Two small supports hold the front of an electronics tray inside the curved nose of a drone's hull.

Datum: where the axis of a 3.4 hole through the hull's wall meets the wall's inner face. Dimensions in mm.
- The wall is upright, 3 thick, and hollow toward the support with a radius of about 88. An M3 screw comes through it from outside.
- The tray's underside lies 8 above the datum. Its M3 screw comes down 12 inboard of the wall.
- Tray and electronics weigh less than 0.15 kg. At a 3 g landing each support carries about 2 N.
- The tray must come out without disturbing the supports.
- Both sides should use the same part; 400 a year.

With 2 N to carry, the screws set the size, not the load. A block of 6061, 16 x 8 x 12 mm, holds both threads and is milled from bar.

The wall's M3 thread runs 7.5 mm deep from the outer end. The tray's thread passes upright through the block 12 mm from the wall. That leaves 3 mm of metal between the two holes, so the screws can't meet. The tray's screw comes out without touching the one in the wall, and the block stays in place.

The end against the wall is crowned to a 40 mm radius. The wall is hollow at about 88 mm, so the block touches near its screw and its corners stand about 0.1 mm clear. A flat end would bear on its two corners.

The top face stands 8 mm above the wall screw, at the tray's level. The block is symmetrical about its length, so one part fits left and right.

CAD program (FreeCAD, mm):

```python
"""Ledge block."""

import math

import FreeCAD as App
import Part
from FreeCAD import Vector

LEDGE, LEDGE_DROP, LEDGE_SCREW, LEDGE_TAP, LEDGE_CROWN = (16, 8, 12), 8, 12, 7.5, 40
GLUE_GAP = 0.1

# Its crowned end seats in the curved nose
length, width, height = LEDGE
bottom = LEDGE_DROP - height
crown_x = math.sqrt(LEDGE_CROWN**2 - (width / 2) ** 2) - LEDGE_CROWN - GLUE_GAP

front_right = Vector(crown_x, -width / 2, bottom)
crown_tip = Vector(-GLUE_GAP, 0, bottom)
front_left = Vector(crown_x, width / 2, bottom)
back_left = Vector(-length, width / 2, bottom)
back_right = Vector(-length, -width / 2, bottom)

profile = Part.Wire([
    Part.Arc(front_right, crown_tip, front_left).toShape(),
    Part.LineSegment(front_left, back_left).toShape(),
    Part.LineSegment(back_left, back_right).toShape(),
    Part.LineSegment(back_right, front_right).toShape(),
])
part = Part.Face(profile).extrude(Vector(0, 0, height))

screw = Part.makeCylinder(1.5, height + 2, Vector(-LEDGE_SCREW, 0, bottom - 1))
tap = Part.makeCylinder(1.5, LEDGE_TAP, Vector(0, 0, 0), Vector(-1, 0, 0))

result = part.cut(screw).cut(tap)
Part.show(result)
```
